A sheet cover hides the lift belt's pulley on a take-out robot. It has a round opening of 56 mm, through which a key reaches the screw in the pulley's shaft. Something has to close that opening so that no finger gets to the belt, and come off with one small key for service.

From the opening's centre, the cover's flat face runs 51 mm toward the arm, 51 mm away from it, 76 mm up and 89 mm down. Two M4 nuts are pressed into the cover 40 mm toward the arm, one 41 mm above the centre and one 37 mm below. The closure carries no load but a careless knock. 300 robots a year, one on each.

A flat blank is enough here: 2 mm DC01, cut by laser and powder coated, with no bends.

Both nuts are on the side toward the arm, so the outline is widest there, 100 mm over its rounded corners, and tapers to a rounded nose beyond the opening. It laps the opening by 5 mm at the nose and by more elsewhere. That leaves no gap for a finger and little sheet to catch on.

Two M4 x 8 button screws hold it, 78 mm apart. The nose itself isn't screwed down and relies on the sheet's stiffness over about 73 mm, which will do for a part that only gets knocked. The corners by the screws have a 3 mm radius and the nose 32 mm, so there is no sharp corner.

CAD program (build123d, mm):

```python
"""Pulley hatch. The opening's centre is at x = 67, z = 31, and the cover's outer face at y = -125."""

import math
from collections import defaultdict
from build123d import *

X, Y, Z = Vector(1, 0, 0), Vector(0, 1, 0), Vector(0, 0, 1)  # away from the arm, into the cover, up
CUT = Mode.SUBTRACT
PITCH = {3: 0.5, 4: 0.7, 5: 0.8, 6: 1, 8: 1.25, 10: 1.5, 12: 1.75}
CLEARANCE = {3: 3.4, 4: 4.5, 5: 5.5, 6: 6.6, 8: 9, 10: 11}
COUNTERBORE = {5: 10, 6: 11, 8: 14}
CLINCH_HOLE = 5.4
BLOCK_25_H = 36
SHEET = 2
PEDESTAL_H = 365
BEAM_H = 150
BEAM = Pos(0, 0, PEDESTAL_H + BEAM_H)
SEAT_DEPTH = 0.5
DECK_T = 25
CARRIAGE = BEAM * Pos(0, 0, BLOCK_25_H + DECK_T - SEAT_DEPTH)
ARM_Y = 30
CROSS_X = (-220, 1202)
CROSS = CARRIAGE * Pos(0, ARM_Y, BLOCK_25_H)
HEAD_T, NOSE_T, HEAD_RISE = 15, 15, 192
HEAD = CROSS * Pos(CROSS_X[0] - NOSE_T - HEAD_T, 0, HEAD_RISE)
HEAD_Y = (-125, 155)
LIFT_PULLEY_AT = (67, 31)
HATCH_NOSE, HATCH_R, HATCH_EDGE = 100, 32, (18, -18, 84)


def at(point, up=Z, along=None):
    """A place whose z points up and whose x points along."""
    return Plane(origin=point, x_dir=along, z_dir=up).location


SCREW_PLACES, NUT_PLACES = defaultdict(list), defaultdict(list)


def numbered(register, piece, places):
    register[piece] += places
    return [f"{piece}-{len(register[piece]) - k}" for k in reversed(range(len(places)))]


class Screws:
    """Like screws that do one job: what they clamp (grip), the way their heads point, and where these bear on each datum."""

    def __init__(self, kind, d, length, grip, out, points, *datums, nut=None):
        self.d, self.length, self.grip, self.nut = d, length, grip, nut
        self.places = [datum * at(point, out) for datum in datums for point in points]
        self.names = numbered(SCREW_PLACES, f"{kind} screw M{d}x{length}", self.places)
        self.nuts = numbered(NUT_PLACES, f"{nut} nut M{d}", [place * at((0, 0, -grip), -Z) for place in self.places]) if nut else []

    def bore(self, datum, d, start, end):
        with Locations(*(datum.inverse() * place * Pos(0, 0, -(start + end) / 2) for place in self.places)):
            Cylinder(d / 2, end - start, mode=CUT)

    def clear(self, datum, sunk=0):
        """Clearance holes, counterbored where the heads are sunk."""
        self.bore(datum, CLEARANCE[self.d], 0, self.grip)
        if sunk:
            self.bore(datum, COUNTERBORE[self.d], -sunk, 0)

    def clinch(self, datum):
        self.bore(datum, CLINCH_HOLE, self.grip - SHEET, self.grip)

    def tap(self, datum, through=0, adjust=0):
        """Tapped holes: through a wall of that thickness, or blind with room under the screw, for its adjustment, and under the tap."""
        pitch = PITCH[self.d]
        end = self.grip + through if through else math.ceil(self.length + adjust + 2 * pitch)
        self.bore(datum, self.d, self.grip, end)
        if not through:
            self.bore(datum, round(self.d - pitch, 1), end, math.ceil(end + 2 * pitch))


HATCH_SCREWS = Screws("Button", 4, 8, 2 * SHEET, -Y, [(HATCH_EDGE[0] + 9, HEAD_Y[0] - SHEET, z) for z in (HATCH_EDGE[1] + 12, HATCH_EDGE[2] - 12)], HEAD, nut="Clinch")


def plane(axis, where):
    """The sketch plane across an axis: (y, z) across X, (x, z) across Y, (x, y) across Z."""
    return Plane.YZ.offset(where) if axis is X else Plane.XZ.offset(-where) if axis is Y else Plane.XY.offset(where)


def outline(*corners):
    """A face from its corners: (u, v), or (u, v, radius)."""
    face = Face(Wire.make_polygon([corner[:2] for corner in corners]))
    for u, v, radius in (corner for corner in corners if len(corner) > 2):
        face = face.fillet_2d(radius, [face.vertices().sort_by_distance((u, v, 0))[0]])
    return face if face.normal_at().Z > 0 else -face


def prism(face, axis, span, mode=Mode.ADD):
    extrude(plane(axis, span[0]) * face, amount=span[1] - span[0], dir=axis, mode=mode)


(x, low, high), middle = HATCH_EDGE, LIFT_PULLEY_AT[1]
with BuildPart() as hatch:
    prism(outline((x, low, 3), (HATCH_NOSE, middle - 27, HATCH_R), (HATCH_NOSE, middle + 27, HATCH_R), (x, high, 3)), Y, (HEAD_Y[0] - SHEET, HEAD_Y[0]))
    HATCH_SCREWS.clear(HEAD)

result = hatch.part
```
